Loose runs of up to twelve 0.9 mm buffered fibres, sometimes with a spare cable tube, have to be guided along the painted steel floor of a splice box. The guide must let fibres be laid in and taken out sideways, without threading their ends, and mustn't pinch them. Connectors pass overhead, 11 mm above the floor. The floor can't be drilled for it, the pull is only that of the fibres' own spring, and the box stays indoors between -25 and +70 °C. Each box uses six, which makes 24,000 a year.

An open guide does this better than a closed ring. On a flat base of 22 x 20, broad enough for an adhesive pad, stand two posts, 16 apart inside. From each, a finger reaches 11.5 mm across towards the other post. The fingers are staggered, with a 4 mm gap between them, so a fibre slips in at an angle but doesn't rise out by itself, since both fingers cross the middle.

Under the fingers there is 5 mm of height. Twelve fibres, even stacked four high, need 3.6, and the width leaves room for a tube beside them. The whole guide is 8 high, 3 below the connectors.

I mould it in PA6, 1.5 thick throughout, so the fingers give a little and don't snap. Windows in the base under each finger let the mould open in a straight pull.

CAD program (OpenSCAD, mm):

```openscad
// Fibre ring.

$fn = 96;

WALL = 1.5;
DRAFT = 1;
RING = [22, 20];
RING_H = 8;
RING_FINGER = [13, 5];
RING_POST = 8;
SIDES = [-1, 1];

eps = 0.01;

// The centres of two staggered rectangles that run inward from x = +-outer.
function ring_places(outer, length) =
    [for (s = SIDES) [s * (outer - length / 2), s * 4.5]];

// A block that measures size at z = 0 and narrows upward; its foot reaches eps below.
module drafted_block(size, height) {
    foot = size + 2 * eps * tan(DRAFT) * [1, 1];
    top = size - 2 * height * tan(DRAFT) * [1, 1];
    translate([0, 0, -eps])
        linear_extrude(height + eps, scale = [top.x / foot.x, top.y / foot.y])
            square(foot, center = true);
}

module ring_windows() {
    length = RING_FINGER.x - 0.5;
    width = RING_FINGER.y + 2;
    for (p = ring_places(RING_POST, length))
        translate(p) drafted_block([length, width], RING_H - WALL);
}

module ring() {
    linear_extrude(WALL)
        offset(r = 2) offset(delta = -2) square(RING, center = true);
}

// Two staggered fingers; fibres are laid in between them
module fingers() {
    for (p = ring_places(RING_POST + WALL, RING_FINGER.x))
        translate([p.x, p.y, WALL]) drafted_block(RING_FINGER, RING_H - WALL);
}

difference() {
    union() {
        ring();
        fingers();
    }
    ring_windows();
}
```
